- Guides the rotor of a small drone motor in two ball bearings and keeps it from lifting off.
- Heights are from the motor pod's rim, along the axis.
- Bearings: 3 x 7 x 3 mm, at -3 to 0 and 5.5 to 8.5.
- Rotor: an aluminium boss with a 2.98 mm bore, from 8.5 to 12.6. The propeller's torque passes through the rotor itself, not through this part.
- Below the lower bearing: a thrust washer 0.3 mm thick, then a DIN 6799 clip of size 2.3, 0.6 mm thick.
- Lift: 4.5 N upward at up to 8,700 rpm.
- Nothing may reach below -5.5.
- It runs in open air, with dust and damp.
- Needed: 200,000 a year.

Only lift and side loads reach this shaft, so a plain 3 mm pin does the job. It runs from -4.9 to 12.6, 17.5 mm in all. The top 4.1 mm is pressed into the rotor's boss with 0.02 mm of interference.

The clip's groove starts at -3.3, just under the bearing and its washer. It is 0.65 mm wide for the 0.6 mm clip and 2.3 mm across at the bottom. There 4.5 N over 4.2 mm² is only 1.1 MPa. Below the groove 0.95 mm of shaft remains, to back the clip.

Both ends are chamfered, 0.3 mm at the top and 0.2 mm below, so that they enter boss and bearings without scraping.

I choose stainless steel 420, because it can be hardened and stands the damp. The blank is cut and pointed on a header, which is quick at this number, and the groove is turned. After hardening it is ground centreless. That suits a single diameter without shoulders, and gives the close fit the bearings need.

The part in CadQuery (millimetres):

```python
"""Motor shaft."""

import cadquery as cq

POD_DEPTH = 3
BASE_TOP = 8.5
ROTOR_BEARING, BEARING_Z = (3, 7, 3), (-POD_DEPTH, BASE_TOP - 3)  # 683
SHAFT_Z, CLIP_GROOVE = (-4.9, 12.6), (2.3, 0.65)  # groove for DIN 6799 2.3
THRUST_WASHER = (4.2, 3.05, 0.3)  # takes the lift from the clip to the inner ring alone
CLIP_Z = BEARING_Z[0] - THRUST_WASHER[2]
SHAFT_D = ROTOR_BEARING[0]


def turned(points):
    """An (r, z) outline revolved about z."""
    return cq.Workplane("XZ").polyline(points).close().revolve(360, (0, 0), (0, 1))


r, groove, top = SHAFT_D / 2, CLIP_GROOVE[0] / 2, CLIP_Z
shaft = turned([(0, SHAFT_Z[0]), (r - 0.2, SHAFT_Z[0]), (r, SHAFT_Z[0] + 0.2), (r, top - CLIP_GROOVE[1]), (groove, top - CLIP_GROOVE[1]), (groove, top), (r, top),
                (r, SHAFT_Z[1] - 0.3), (r - 0.3, SHAFT_Z[1]), (0, SHAFT_Z[1])])

result = shaft
```
